The body of an 11.6 mm wide encoder with push switch holds five metal contacts apart and carries a rotor. From the board's top and the shaft's axis: a metal flange sits on it at 4.0 mm, with pegs 0.9 mm in diameter and 0.6 mm long at (4.5, 3.9) and (-4.5, -3.9). The 9.3 mm rotor runs on a face at 3.1 mm, inside 5.8 mm diameter. Below it a 5 mm snap dome and a 4.9 mm plunger need centring over two switch contacts with top faces at 1.7 mm. Three wipers of 0.15 mm strip lie with top faces at 2.8 mm; their sprung arms, up to 4.8 mm long, rise to the rotor. Terminals come down outside it at x = -7.5 (y = 0, ±2.5) and x = 7 (y = ±2.5). Four straps 2.4 x 0.5 mm, centred at x = ±3.4 with inner faces at y = ±5.1, pass up the sides and underneath. A push brings 50 N down. 100,000 a year.

Five contacts have to keep their places to each other, so I mould the body round them in PA6-GF30, which is stiff and shrinks little. One moulding serves encoder and switch.

The rotor's room is 9.7 mm wide with its floor at 2.8 mm. A raised ring, 5.8 mm outside, forms the seat at 3.1 mm; inside it a 5.15 mm well centres dome and plunger. The wiper arms must stay free of plastic, so windows through the floor, 0.15 mm wider on each side, let the mould close on them. Round holes mark the pins that locate the wipers and prop the switch contacts.

A 4.25 mm rib on each side stands between the straps and keeps them in place. Four corner feet, 1.1 mm along x, 1.2 mm along y and 0.7 mm high, stand on the board and leave height for the straps beneath; 50 N on them is about 10 MPa. Feet 1.2 mm square would leave the straps no play sideways: they would stand 9.2 mm apart along x, and the straps measure 9.2 mm over their outer edges. At 1.1 mm the feet stand 9.4 mm apart, which gives 0.1 mm a side. The peg holes have 0.04 mm of play, to hold the flange in position.

The part in FreeCAD (millimetres):

```python
"""Base."""

import FreeCAD as App
import Part
from FreeCAD import Vector
from math import cos, radians, sin, sqrt, tan

BODY_L, BODY_W, BODY_R, REAR_X = 11.6, 11.6, 0.7, 6.7
BASE_UNDER, BASE_STEP, BASE_TOP, FOOT, FOOT_L = 0.7, 2.6, 4, 1.2, 1.1  # a foot is shorter along x, to clear the straps
ROOM_D, ROOM_FLOOR = 9.7, 2.8  # the rotor's room
SEAT_D, SEAT_Z = 5.8, 3.1  # the rotor's seat
WELL_D, WELL_FLOOR = 5.15, 1.7  # the dome's well
WINDOW_GAP, WINDOW_END = 0.15, 0.7  # beside each wiper arm and beyond its tip
PILOT_HOLE, PILOT_LEAD, PROP_D = 0.6, 0.15, 0.8  # left by the mould's pins, which locate and prop the inserts
PEGS, PEG_D, PEG_H, PEG_PLAY, LEAD_IN = [(4.5, 3.9), (-4.5, -3.9)], 0.9, 0.6, 0.04, 0.15
REAR_CORNER = 0.3
PULSES = 20  # one click each
TRACK_Z = 3.3
TERMINAL_X, TERMINAL_PITCH = 7.5, 2.5
SWITCH_X = 7  # the switch terminals
TERMINAL_W = 1.6
WIPER_T, BEND_R = 0.15, 0.3
ARM_W = 0.6
ARM_SLOPE, TIP_SLOPE, TIP_L = 5, 35, 0.5
TAIL_SLOPE = 30
SIGNAL_ANGLE = (3 + 1 / 4) * 360 / PULSES / 2  # the crests of A and B stand 3 1/4 pulses apart
SIGNAL_ARM, COMMON_ARM = (4.25, SIGNAL_ANGLE, 31, 4.8), (3.4, 124, 8, 3.9)  # radius, angle, skew, length
WALL_X, ANCHOR_X, ANCHOR_KNEE = 5.5, -4.9, -3.4  # the part inside the wall
COMMON_CORNER, SIGNAL_PILOT, COMMON_PILOT = (-4.3, -1.2), (-4.7, 3.3), (-4.9, -0.6)
CONTACT_T, LEAD_W, LEAD_GAP, CENTRE_D = 0.2, 0.7, 0.4, 2
OUTER_ID, OUTER_OD, PIP_TURN = 3.5, 5.4, 55
PIP_R = (OUTER_ID + OUTER_OD) / 4
FRAME_R = 0.25
STRAP_X, STRAP_Y, STRAP_W, STRAP_PLAY = 3.4, 5.1, 2.4, 0.15
WIPER_Z = ROOM_FLOOR - WIPER_T
Z_AXIS = Vector(0, 0, 1)


def block(start, end, width, bottom, top, y=0):
    """A block from start to end along x, with its width centred on y."""
    return Part.makeBox(end - start, width, top - bottom, Vector(start, y - width / 2, bottom))


def disc(diameter, bottom, top, x=0, y=0):
    """An upright cylinder."""
    return Part.makeCylinder(diameter / 2, top - bottom, Vector(x, y, bottom))


def plate(corners, bottom, thickness):
    """A flat plate with the given outline."""
    points = [Vector(x, y, bottom) for x, y in corners]
    return Part.Face(Part.makePolygon(points + points[:1])).extrude(Vector(0, 0, thickness))


def upright_edges(shape):
    return [e for e in shape.Edges if abs(e.tangentAt(e.FirstParameter).z) > 0.99]


def mirrored(shape):
    """The mirror image across the XZ plane."""
    return shape.mirror(Vector(0, 0, 0), Vector(0, 1, 0))


def arm_places(side):
    """A wiper arm's crest (x along the track, y outward), its root (x along the arm) and its length: side 1 is A, 0 is C."""
    radius, angle, skew, length = SIGNAL_ARM if side else COMMON_ARM
    crest = (App.Placement(Vector(0, 0, 0), App.Rotation(Z_AXIS, angle - 90))
             * App.Placement(Vector(0, radius, 0), App.Rotation()))
    root = (crest * App.Placement(Vector(0, 0, 0), App.Rotation(Z_AXIS, skew))
            * App.Placement(Vector(-length, 0, 0), App.Rotation()))
    return crest, root, length


def along_arm(side, extra, width, height):
    """A block from the floor of the base up, along a wiper arm."""
    _, root, length = arm_places(side)
    end = length + extra
    corners = [(0, -width / 2), (end, -width / 2), (end, width / 2), (0, width / 2)]
    return plate([tuple(root.multVec(Vector(x, y, 0)))[:2] for x, y in corners], 0, height)


def common_arm():
    """The common wiper's arm: flat at its root, then a ramp up to the knee."""
    ramp, rise, fall, floor = radians(ARM_SLOPE), radians(TIP_SLOPE), radians(TAIL_SLOPE), WIPER_Z + WIPER_T / 2
    out = (BEND_R + WIPER_T / 2) / cos((fall + rise) / 2)
    x, z = out * sin((fall - rise) / 2), TRACK_Z - WIPER_T - BEND_R + out * cos((fall - rise) / 2)
    knee_x, knee_z = x - TIP_L * cos(rise), z - TIP_L * sin(rise)
    bend_x = knee_x - (knee_z - floor) / tan(ramp) - (BEND_R + WIPER_T / 2) * tan(ramp / 2)
    ramp_l = (knee_z - floor) / sin(ramp)
    y = -ROOM_D / 2

    def on_bend(radius, turn, distance=0):
        return Vector(bend_x + radius * sin(turn) + distance * cos(turn), y,
                      ROOM_FLOOR + BEND_R - radius * cos(turn) + distance * sin(turn))

    under, over = BEND_R + WIPER_T, BEND_R
    root_under, root_over = Vector(-WALL_X, y, WIPER_Z), Vector(-WALL_X, y, ROOM_FLOOR)
    outline = [
        Part.LineSegment(root_under, on_bend(under, 0)),
        Part.Arc(on_bend(under, 0), on_bend(under, ramp / 2), on_bend(under, ramp)),
        Part.LineSegment(on_bend(under, ramp), on_bend(under, ramp, ramp_l)),
        Part.LineSegment(on_bend(under, ramp, ramp_l), on_bend(over, ramp, ramp_l)),
        Part.LineSegment(on_bend(over, ramp, ramp_l), on_bend(over, ramp)),
        Part.Arc(on_bend(over, ramp), on_bend(over, ramp / 2), on_bend(over, 0)),
        Part.LineSegment(on_bend(over, 0), root_over),
        Part.LineSegment(root_over, root_under),
    ]
    strip = Part.Face(Part.Wire([c.toShape() for c in outline])).extrude(Vector(0, ROOM_D, 0))
    strip.Placement = arm_places(0)[0]
    return strip.common(along_arm(0, 0, ARM_W, BASE_TOP))


def wiper_anchor(side):
    """The flat part of a wiper that is moulded into wall and floor, with its way out through the wall."""
    root = arm_places(side)[1]
    inner, outer = [tuple(root.multVec(Vector(0, way * ARM_W / 2, 0)))[:2] for way in (-1, 1)]
    near, far = [side * TERMINAL_PITCH + way * TERMINAL_W / 2 for way in (-1, 1)]
    if side:
        corners = [(-WALL_X, near), (ANCHOR_X, near), (ANCHOR_KNEE, inner[1]), inner, outer,
                   (ANCHOR_X, outer[1]), (-WALL_X, far)]
    else:
        x, y = COMMON_CORNER
        corners = [(-WALL_X, y), (x, y), (x, near / 2), inner, outer, (-WALL_X, far)]
    terminal = block(-TERMINAL_X, -WALL_X, TERMINAL_W, WIPER_Z, ROOM_FLOOR, side * TERMINAL_PITCH)
    return plate(corners, WIPER_Z, WIPER_T).fuse(terminal)


def contact_lead(side, start):
    """A switch contact's lead and its way out through the wall: side 1 is the centre contact, -1 the outer."""
    inner, outer = LEAD_GAP / 2, LEAD_GAP / 2 + LEAD_W
    near, far = TERMINAL_PITCH - TERMINAL_W / 2, TERMINAL_PITCH + TERMINAL_W / 2
    corners = [(start, inner), (WALL_X, inner), (WALL_X, near), (SWITCH_X, near), (SWITCH_X, far),
               (WALL_X - LEAD_W, far), (WALL_X - LEAD_W, outer), (start, outer)]
    return plate([(x, side * y) for x, y in corners], WELL_FLOOR - CONTACT_T, CONTACT_T)


groove = STRAP_W + STRAP_PLAY
base = block(-BODY_L / 2, BODY_L / 2, 2 * STRAP_Y, 0, BASE_TOP)
base = base.makeFillet(BODY_R, upright_edges(base))

# feet at the corners, and room for the straps' bends
foot_x = BODY_L / 2 - FOOT_L
base = base.cut(block(-BODY_L / 2, BODY_L / 2, 2 * (STRAP_Y - FOOT), 0, BASE_UNDER))
base = base.cut(block(-foot_x, foot_x, 2 * STRAP_Y, 0, BASE_UNDER))
bend = FRAME_R * 1.5 / sqrt(2)
for x in (-STRAP_X, STRAP_X):
    for y in (-STRAP_Y, STRAP_Y):
        start = x - groove / 2
        diamond = Part.makePolygon([
            Vector(start, y + bend, BASE_UNDER),
            Vector(start, y, BASE_UNDER + bend),
            Vector(start, y - bend, BASE_UNDER),
            Vector(start, y, BASE_UNDER - bend),
            Vector(start, y + bend, BASE_UNDER),
        ])
        base = base.cut(Part.Face(diamond).extrude(Vector(groove, 0, 0)))

# ribs between the straps, and the rear corners
rib_x = STRAP_X - groove / 2
base = base.fuse(block(-rib_x, rib_x, BODY_W, BASE_UNDER, BASE_TOP))
rear_start = STRAP_X + groove / 2
rear = block(rear_start, REAR_X, BODY_W, BASE_STEP, BASE_TOP)
rear = rear.makeFillet(REAR_CORNER, [e for e in upright_edges(rear) if e.CenterOfMass.x > REAR_X - 0.01])
rear = rear.cut(block(-REAR_X, 2 * REAR_X, 2 * (STRAP_Y - FOOT), BASE_STEP, BASE_TOP))
base = base.fuse(rear).removeSplitter()

# the rotor's room and seat, the dome's well
base = base.cut(disc(ROOM_D, ROOM_FLOOR, ROOM_FLOOR + BASE_TOP))
base = base.fuse(disc(SEAT_D, ROOM_FLOOR, SEAT_Z))
base = base.cut(disc(WELL_D, WELL_FLOOR, WELL_FLOOR + BASE_TOP)).removeSplitter()

# windows through which the mould closes on the wiper arms
signal_window = along_arm(1, WINDOW_END, ARM_W + 2 * WINDOW_GAP, ROOM_FLOOR)
common_window = along_arm(0, WINDOW_END, ARM_W + 2 * WINDOW_GAP, ROOM_FLOOR)
windows = signal_window.fuse(mirrored(signal_window)).fuse(common_window)
base = base.cut(windows.common(disc(ROOM_D, 0, ROOM_FLOOR)))

# the mould's pins: a pilot through each wiper, a prop under each pip of the switch contacts
for x, y in [SIGNAL_PILOT, COMMON_PILOT, (SIGNAL_PILOT[0], -SIGNAL_PILOT[1])]:
    base = base.cut(disc(PILOT_HOLE, 0, ROOM_FLOOR + PILOT_LEAD, x, y))
base = base.cut(disc(PROP_D, 0, WELL_FLOOR))
for i in range(4):
    angle = radians(PIP_TURN + 90 * i)
    base = base.cut(disc(PROP_D, 0, WELL_FLOOR, PIP_R * cos(angle), PIP_R * sin(angle)))
for x, y in PEGS:
    base = base.cut(disc(PEG_D + PEG_PLAY, BASE_TOP - PEG_H - LEAD_IN, BASE_TOP, x, y))
base = base.removeSplitter()

# the wipers; B is the mirror image of A
signal_wiper = wiper_anchor(1).removeSplitter()
common_wiper = wiper_anchor(0).fuse(common_arm()).removeSplitter()
base = base.cut(signal_wiper).cut(mirrored(signal_wiper)).cut(common_wiper).removeSplitter()

# the switch contacts; the leads run side by side between the wipers' windows, and part inside the wall
contact_z = WELL_FLOOR - CONTACT_T
centre_contact = disc(CENTRE_D, contact_z, WELL_FLOOR).fuse(contact_lead(1, 0)).removeSplitter()
outer_contact = (
    disc(OUTER_OD, contact_z, WELL_FLOOR)
    .cut(disc(OUTER_ID, contact_z, WELL_FLOOR))
    .cut(block(0, OUTER_OD, LEAD_W + 2 * LEAD_GAP, contact_z, WELL_FLOOR, (LEAD_GAP + LEAD_W) / 2))
    .fuse(contact_lead(-1, PIP_R))
    .removeSplitter()
)
base = base.cut(centre_contact).cut(outer_contact)

result = base.removeSplitter()
Part.show(result)
```
